Soft end stops for an air piston with a 2.1 mm stroke: one part for both ends, 6,000 a year.

Each sits round a 3.98 mm rod and fills 1 mm along it at the stop. At the open end it lies between a 9 mm washer and a flat flange of 8.5 mm with a 4.7 mm mouth. At the closed end it hangs under an 8 mm head with a 0.4 mm neck radius, in an 8.6 mm recess, and must stay there by itself. It stops on the recess's flat floor, which has a 4.9 mm mouth round the rod.

Closing averages 175 mm/s, and 8 bar then holds it with about 45 N. It may give 0.25 mm there.

At the open end a knocked jaw presses with 73 N. Air enters from outside the rim and must start the 10 mm piston at 2 bar, against 6.5 N of spring and 3.3 N of drag. The air is greasy.

A flat ring of polyurethane does the job: it damps, resists grease and wear, and is moulded in one simple cavity.

It is 7.5 mm across, clear of the 8.6 mm recess, and 1 mm thick. The 3.9 mm bore stretches slightly onto the rod, which keeps the hanging one in place. A chamfer on one side makes room for the neck radius.

The other face has two crossed grooves, 2 mm wide and 0.3 mm deep. Without them the ring could seal against the flange, and the air would act only between 7.5 and 10 mm: 34 mm² at 2 bar is 6.9 N, too little against 9.8 N of spring and drag. The grooves lead air inward to the rod. Even with none under the four lands between them, it then acts on 50.6 mm² and gives 10.1 N, just enough.

They also reduce the bearing face to about 15 mm² on the closed stop, or 3 MPa at 45 N; on the open stop 73 N gives about 5 MPa. Whether the closed one stays within 0.25 mm has to be tested.

CAD program (build123d, mm):

```python
"""Bumper."""

from build123d import *

LEAD_IN = 0.3  # where pieces enter one another
BUMPER_D, BUMPER_BORE, BUMPER_T = 7.5, 3.9, 1  # one for each end of the stroke
AIR_WAY_W, AIR_WAY_DEPTH = 2, 0.3  # across the bumper, so that air reaches the whole piston at its stop
FROM_ABOVE = (Align.CENTER, Align.CENTER, Align.MAX)


def base(x, y):
    return Plane((x, y, 0), z_dir=(0, 0, -1))


def countersunk(d):
    """A 90 degree mouth, at the current locations."""
    Cone(0, d / 2, d / 2, align=FROM_ABOVE, mode=Mode.SUBTRACT)


def flat_ring(d, bore, thickness, bore_edge=0):
    with BuildPart() as ring:
        with BuildSketch():
            Circle(d / 2)
            Circle(bore / 2, mode=Mode.SUBTRACT)
        extrude(amount=thickness)
        if bore_edge:
            chamfer(ring.edges().filter_by(GeomType.CIRCLE).group_by(SortBy.RADIUS)[0], bore_edge)
    return ring.part


with BuildPart() as bumper:
    add(flat_ring(BUMPER_D, BUMPER_BORE, BUMPER_T))
    with Locations(base(0, 0)):
        countersunk(BUMPER_BORE + 2 * LEAD_IN)  # clears the neck of the rod
    with BuildSketch(Plane.XY.offset(BUMPER_T)):
        Rectangle(2 * BUMPER_D, AIR_WAY_W)
        Rectangle(AIR_WAY_W, 2 * BUMPER_D)
    extrude(amount=-AIR_WAY_DEPTH, mode=Mode.SUBTRACT)

result = bumper.part
```
